This is the rear half of a two-piece piston in a 20 mm barrel at 10 bar, and it must carry the clamping force past a ring magnet that can't bear load. Its datum is the front half's pocket floor, on which it rests: the magnet, 11 mm bore and 2.8 mm thick, lies around it there, a 2.8 mm wide guide ring needs a 3 mm gap between the halves, and an M6 nut bears at 9.3 mm, clamping with about 2.1 kN on a 6 mm stud. It carries a U-cup 20 × 14 × 2.55 and a rubber pad whose 1 mm web has an 8.5 mm hole and which lands with 1.1 kN; a 6 × 1 O-ring seals the stud at the datum. We need 4,000 a year.

A 10.5 mm hub passes freely through the magnet and stands 3 mm proud, which sets the guide ring's gap and takes the nut's force. Its end face has about 27 mm², so 2.1 kN presses with 78 MPa, and about 120 MPa with the landing added, well within 6061-T6. Hub, bore and seal groove are turned in one chucking so that they run true.

A 1 mm chamfer at the hub's bore forms half of the vee that squeezes the O-ring onto the stud.

The disc is 19.5 mm across, 0.25 mm clear of the barrel all round. Its seal groove has a 14 mm root and is 3 mm wide. The wall behind the seal is 0.8 mm; as a 2.75 mm cantilever under 10 bar it bends at about 35 MPa. An 8.5 mm collar, 1 mm high, locates the pad, whose web the nut then overlaps.

The part in CadQuery (millimetres):

```python
"""Piston half. z = 0 is the middle of the gap between the halves; the hub rests on the pocket floor at z = -1.5, and z runs toward the nut."""

import cadquery as cq

EDGE_BREAK = 0.3
THREAD_SINK = 0.2  # countersink beyond a thread's crest
STUD = 6
PISTON_D, PISTON_GAP = 19.5, 3  # the gap between the halves is the guide ring's groove
HUB_D = 10.5  # passes freely through the magnet
PISTON_WALL, PISTON_FLANGE = 0.8, 1.5  # behind and before the seal
CUP_ROOT = 14
CUP_GROOVE = 3
GASKET_VEE = 1
COLLAR_D, COLLAR_L = 8.5, 1  # the pad's web lies round it, caught by the nut
WALL_Z = PISTON_GAP / 2  # a half's inner face, from the piston's middle
CUP_Z = WALL_Z + PISTON_WALL  # a seal's heel, likewise
PAD_Z = CUP_Z + CUP_GROOVE + PISTON_FLANGE  # a pad's back, likewise


def piston_disc():
    """What both halves share: the seal's groove, the pad's collar and the bore for the stud."""
    groove = (
        cq.Workplane("XY", origin=(0, 0, CUP_Z))
        .circle(PISTON_D)
        .circle(CUP_ROOT / 2)
        .extrude(CUP_GROOVE)
    )
    return (
        cq.Workplane("XY", origin=(0, 0, WALL_Z))
        .circle(PISTON_D / 2)
        .extrude(PAD_Z - WALL_Z)
        .faces(">Z")
        .edges()
        .chamfer(EDGE_BREAK)  # lead-in for the seal
        .faces(">Z")
        .workplane()
        .circle(COLLAR_D / 2)
        .extrude(COLLAR_L)
        .cut(groove)
        .faces(">Z")
        .workplane()
        .cskHole(STUD, STUD + 2 * THREAD_SINK, 90)
    )


hub = cq.Workplane("XY").circle(HUB_D / 2).extrude(PISTON_GAP / 2, both=True)

half = (
    piston_disc()
    .union(hub)
    .faces("<Z")
    .edges()
    .chamfer(EDGE_BREAK)
    .faces("<Z")
    .workplane()
    .cskHole(STUD, STUD + 2 * GASKET_VEE, 90)
)

result = half
```
